This is the body of a 1U rack box that ends fibre cables; every other part is mounted on it. Positions in mm are from mid-width (x), the box's front face and its underside.
- 426 wide, top at 42.6, rear face 200 back. A separate front panel takes the first 2.3.
- Side brackets: M4 screws 12 back, 9.8 and 33.8 high; 4.1 locating holes 21 back, 8.3 and 35.3 high.
- Entries for 22 mm grommets at x ±131 and ±180, 19 high, shut until needed.
- Floor studs: M3, 13 either side of each entry, 176 back; M3 at x ±25, 122.5 back; M4 at x ±139 and ±187, 154 back, each pulled rearward with 100 N, 5.6 above the floor.
- M4 earth stud at the rear, x 0, 9 high.
- Lid: M3 side screws 50 and 150 back, 34 high; 1 mm tongues at the rear, x ±188.5.
- 1.2 kg at most; 10,000 a year.

The mass limit sets the sheet. In 1 mm DC01 steel the body holds about 124,000 mm³, or 1.0 kg; 1.5 mm would give almost 1.5 kg. Flanges 10 mm wide, turned in along the top, stiffen the thin walls.

A blank this large suits a turret punch and a brake, with TIG welds at the rear corners and a powder coat. Reliefs at those corners let the folds pass each other.

Each entry is a ring slit, 1 mm wide and 22 mm across, with two 2 mm bridges to break. An oblong form 1 mm high surrounds each pair.

Pegs of 4 mm, half-sheared 0.6 mm out of the side walls, enter the brackets' locating holes. They need no extra parts. The lid's side holes have collars 1.1 mm high, so an M3 screw finds 2.1 mm of thread, about four pitches. Two lanced bridges under the rear flange leave 1.3 mm for the lid's tongues.

The floor round the M4 studs is the weak spot, and its hold is to be tested.

The model, in CadQuery:

```python
"""Chassis."""

import cadquery as cq

RACK_H = 43.6
MID = RACK_H / 2
T = 1
WIDTH, DEPTH = 426, 200
PAN_H = RACK_H - T  # leaves room for the lid
GAP, RELIEF = 0.3, 0.5
PAN_FRONT = 2 * T + GAP
FLANGE = 10
ENTRY_X, ENTRY_Z, ENTRY_D = (131, 180), 19, 22
SLIT, BRIDGE = 1, 2  # round each knockout; the slit is one thickness wide
SWAGE_X = sum(ENTRY_X) / 2
SWAGE_W, SWAGE_H = 25, 1
SWAGE_L = ENTRY_X[1] - ENTRY_X[0] + SWAGE_W
LID_SEAT_X, LID_SEAT_L, LID_SEAT_W, LID_SEAT_H = 188.5, 15, 4, 2.3  # lanced bridges: the lid's tongues slide through them, under the rear flange
LID_SEAT_Y = DEPTH - FLANGE + T + LID_SEAT_W / 2  # a rim of one thickness stays at the flange's edge
LID_SCREW, LID_SCREW_Y, LID_SCREW_Z, COLLAR_H = 3, (50, 150), 34, 1.1
EARTH_Z = 9
EAR_SCREW_Y = 12
EAR_SCREW_PITCH = 24
EAR_PEG = 4
EAR_PEG_H = 0.6
EAR_PEG_Y = 21
EAR_PEG_PITCH = 27
CLINCH_HOLE = 5.4
CLAMP_Y = 176
CLAMP_STUD = 3
CLAMP_PITCH = 26
POST_X = (139, 187)
POST_Y = 154
POST_STUD = 4
TRAY_Y = 122.5
TRAY_STUD = 3
TRAY_STUD_PITCH = 50
SIDES = (-1, 1)
ENTRY_XS = sorted(s * x for s in SIDES for x in ENTRY_X)
CLAMP_STUDS = [(x + s * CLAMP_PITCH / 2, CLAMP_Y) for x in ENTRY_XS for s in SIDES]
POSTS = sorted((s * x, POST_Y) for s in SIDES for x in POST_X)
TRAY_STUDS = [(s * TRAY_STUD_PITCH / 2, TRAY_Y) for s in SIDES]
EAR_SCREW_ZS = [MID + s * EAR_SCREW_PITCH / 2 for s in SIDES]
EAR_PEG_ZS = [MID + s * EAR_PEG_PITCH / 2 for s in SIDES]


def swage():
    """Oblong form with 45 degree walls on z = 0; its sizes are those of the flat top."""
    return (
        cq.Workplane("XY")
        .slot2D(SWAGE_L + 2 * SWAGE_H, SWAGE_W + 2 * SWAGE_H)
        .workplane(offset=SWAGE_H)
        .slot2D(SWAGE_L, SWAGE_W)
        .loft()
    )


def lid_seat():
    """Form with a 45 degree ramp at each end on z = 0; it shears the sheet along both sides."""
    half, top = LID_SEAT_L / 2, LID_SEAT_L / 2 - LID_SEAT_H
    return (
        cq.Workplane("XZ")
        .polyline([(-half, 0), (half, 0), (top, LID_SEAT_H), (-top, LID_SEAT_H)])
        .close()
        .extrude(LID_SEAT_W / 2, both=True)
    )


x, inner = WIDTH / 2, WIDTH / 2 - 2 * T - RELIEF

# floor, side walls and their top flanges
pan_l = DEPTH - T - GAP - PAN_FRONT
pan_mid = (0, PAN_FRONT + pan_l / 2, PAN_H / 2)
pan_inside = cq.Workplane(origin=pan_mid).box(WIDTH - 2 * T, pan_l, PAN_H - 2 * T).edges("|Y").fillet(T)
chassis = (
    cq.Workplane(origin=pan_mid)
    .box(WIDTH, pan_l, PAN_H)
    .edges("|Y")
    .fillet(2 * T)
    .cut(pan_inside)
    .cut(cq.Workplane(origin=(0, pan_mid[1], PAN_H)).box(WIDTH - 2 * FLANGE, pan_l, 4 * T))
    .cut(cq.Workplane(origin=(0, DEPTH, PAN_H)).box(WIDTH, 2 * (FLANGE + GAP), 2 * (2 * T + GAP)))
    .cut(cq.Workplane(origin=(0, DEPTH, 0)).box(2 * inner, 4 * T, 4 * T))
)

# rear wall; the corner reliefs are as long as its flange is wide, so that the punch passes
rear_inside = (
    cq.Workplane(origin=(0, DEPTH - FLANGE / 2 - T, PAN_H / 2))
    .box(WIDTH, FLANGE, PAN_H - 2 * T)
    .edges("|X and >Y")
    .fillet(T)
)
rear = (
    cq.Workplane(origin=(0, DEPTH - FLANGE / 2, PAN_H / 2))
    .box(WIDTH, FLANGE, PAN_H)
    .edges("|X and >Y")
    .fillet(2 * T)
    .cut(rear_inside)
)
reliefs = (
    cq.Workplane(origin=(0, DEPTH, 0))
    .pushPoints([(s * x, 0) for s in SIDES])
    .box(2 * (x - inner), 2 * (FLANGE + GAP), 2 * (x - inner))
)
chassis = chassis.cut(reliefs).union(rear.cut(reliefs))
# both rear corners are TIG welded, across the top flange and down the wall's upper half; the dressed beads aren't drawn

# a swage round each pair of cable entries, and a lanced seat for the lid above it
for s in SIDES:
    form = swage().rotate((0, 0, 0), (1, 0, 0), -90).translate((s * SWAGE_X, DEPTH, ENTRY_Z))
    chassis = chassis.union(form).cut(form.translate((0, -T, 0)))
    form = lid_seat().rotate((0, 0, 0), (1, 0, 0), 180).translate((s * LID_SEAT_X, LID_SEAT_Y, PAN_H - T))
    chassis = chassis.union(form).cut(form.translate((0, 0, T)))

# knockouts, each held by two bridges
entries = cq.Workplane("XZ", origin=(0, DEPTH, 0)).pushPoints([(entry, ENTRY_Z) for entry in ENTRY_XS])
slits = (
    entries.circle(ENTRY_D / 2)
    .extrude(SWAGE_H + T, both=True)
    .cut(entries.circle(ENTRY_D / 2 - SLIT).extrude(SWAGE_H + T, both=True))
    .cut(entries.rect(BRIDGE, ENTRY_D).extrude(SWAGE_H + T, both=True))
)
chassis = chassis.cut(slits)

# tapped collars for the lid's screws, and holes for the ears' clinch nuts
lid_screws = [(y, LID_SCREW_Z) for y in LID_SCREW_Y]
for s in SIDES:
    chassis = chassis.union(
        cq.Workplane("YZ", origin=(s * (x - T), 0, 0))
        .pushPoints(lid_screws)
        .circle((LID_SCREW + T) / 2)
        .extrude(-s * COLLAR_H)
    )
chassis = chassis.cut(
    cq.Workplane("YZ").pushPoints(lid_screws).circle(LID_SCREW / 2).extrude(x, both=True)
).cut(
    cq.Workplane("YZ")
    .pushPoints([(EAR_SCREW_Y, z) for z in EAR_SCREW_ZS])
    .circle(CLINCH_HOLE / 2)
    .extrude(x, both=True)
)
for s in SIDES:
    pegs = (
        cq.Workplane("YZ", origin=(s * x, 0, 0))
        .pushPoints([(EAR_PEG_Y, z) for z in EAR_PEG_ZS])
        .circle(EAR_PEG / 2)
        .extrude(s * EAR_PEG_H)
    )
    chassis = chassis.union(pegs).cut(pegs.translate((-s * T, 0, 0)))

# holes for the clinch studs
chassis = chassis.cut(cq.Workplane("XZ", origin=(0, DEPTH, EARTH_Z)).circle(POST_STUD / 2).extrude(T))
for places, d in ((CLAMP_STUDS, CLAMP_STUD), (TRAY_STUDS, TRAY_STUD), (POSTS, POST_STUD)):
    chassis = chassis.cut(cq.Workplane("XY").pushPoints(places).circle(d / 2).extrude(T))

result = chassis
```
